Inside the box of a vacuum gauge, this part ties the sensor's 12.7 mm process tube to the wall and passes pipe forces into it; 1,000 are needed a year. The wall is 1.5 mm thick, with a 35 mm hole round the tube and three 7 mm holes on a 46 mm circle, one of them level with the tube, on its right seen from inside the box, for M5 screws from outside; the part must shift 1 mm to line up with the tube and still cover every hole. The sensor's other end slides freely, so a 10 g shock on at most 0.9 kg puts up to 88 N along the tube here, insulation begins 18 mm inside the wall, and inside the box tools reach in from above.

The tube must be gripped without being pulled out of line, so the part first floats on its screws and then pinches. It is turned from stainless steel 304 bar, then slit, drilled and tapped. The steel needs no paint, which would fill the 0.04 mm fit between the 12.74 mm bore and the tube.

The plate is 56 mm across. Shifted by 1 mm it still reaches 27 mm from the axis, past the screw holes' outer edge at 26.5 mm. Its 5 mm thickness gives the M5 threads one diameter.

The hub is 30 mm across and ends 16 mm inside the wall, short of the insulation. A cross slit and a 2.5 mm lengthwise slit free its upper half as a strap, which hinges on a 3 mm web. An M4 screw from above closes it, 10.5 mm from the axis. At a friction of 0.15, holding 88 N takes 88 / (2 x 0.15 x 24 / 13.5) = 165 N of screw force, plus what bends the web.

CAD program (build123d, mm):

```python
"""Collar. z runs along the tube into the box from the wall's inner face; y points up."""

from math import cos, radians, sin
from build123d import *

UP = (Align.CENTER, Align.CENTER, Align.MIN)
DOWN = (Align.CENTER, Align.CENTER, Align.MAX)
CLEAR = {2.5: 2.9, 3: 3.4, 4: 4.5, 5: 5.5}  # clearance holes
PORT_PCD = 46
TUBE_FIT = 12.74
COLLAR_D, COLLAR_T, BOSS_D, BOSS_H, BOSS_R = 56, 5, 17, 1.5, 1
HUB_D, HUB_TOP, CROSS_SLIT, SLIT, STRAP_WEB = 30, 16, 1.5, 2.5, 3  # pinch hub; its strap hinges on the web
PINCH_X, PINCH_Z, PINCH_SEAT, PINCH_BORE = 10.5, 11.3, 5, 7.6


def polar(r, angle):
    return r * cos(radians(angle)), r * sin(radians(angle))


COLLAR_HOLES = [polar(PORT_PCD / 2, a) for a in (0, 120, 240)]


def turned(*profile):
    """Body of revolution from its (diameter, z) corners."""
    with BuildPart() as body:
        with BuildSketch(Plane.XZ):
            Polygon(*[(d / 2, z) for d, z in profile], align=None)
        revolve(axis=Axis.Z)
    return body.part


def annulus(outer, inner, height):
    return turned((inner, 0), (outer, 0), (outer, height), (inner, height))


def collar_plate(bore):
    with BuildPart() as plate:
        add(turned((bore, -BOSS_H), (BOSS_D, -BOSS_H), (BOSS_D, 0), (COLLAR_D, 0), (COLLAR_D, COLLAR_T), (bore, COLLAR_T)))
        fillet(plate.edges().group_by(Axis.Z)[0].sort_by(SortBy.RADIUS)[-1], BOSS_R)
        with Locations(*COLLAR_HOLES):
            Hole(5 / 2)
    return plate.part


with BuildPart() as collar:
    add(collar_plate(TUBE_FIT))
    add(annulus(HUB_D, TUBE_FIT, HUB_TOP))
    with Locations((0, 0, COLLAR_T)):  # frees the upper half of the hub as a strap
        Box(HUB_D, HUB_D, CROSS_SLIT, align=(Align.CENTER, Align.MIN, Align.MIN), mode=Mode.SUBTRACT)
    with BuildSketch(Plane.XY.offset(COLLAR_T + CROSS_SLIT)):
        with Locations((STRAP_WEB, SLIT / 2)):
            SlotOverall(HUB_D, SLIT)
    extrude(amount=HUB_TOP, mode=Mode.SUBTRACT)
    with Locations(Location((PINCH_X, PINCH_SEAT, PINCH_Z), (-90, 0, 0))):
        Cylinder(PINCH_BORE / 2, HUB_D, align=UP, mode=Mode.SUBTRACT)
        Cylinder(CLEAR[4] / 2, PINCH_SEAT, align=DOWN, mode=Mode.SUBTRACT)
        Hole(4 / 2)

result = collar.part
```
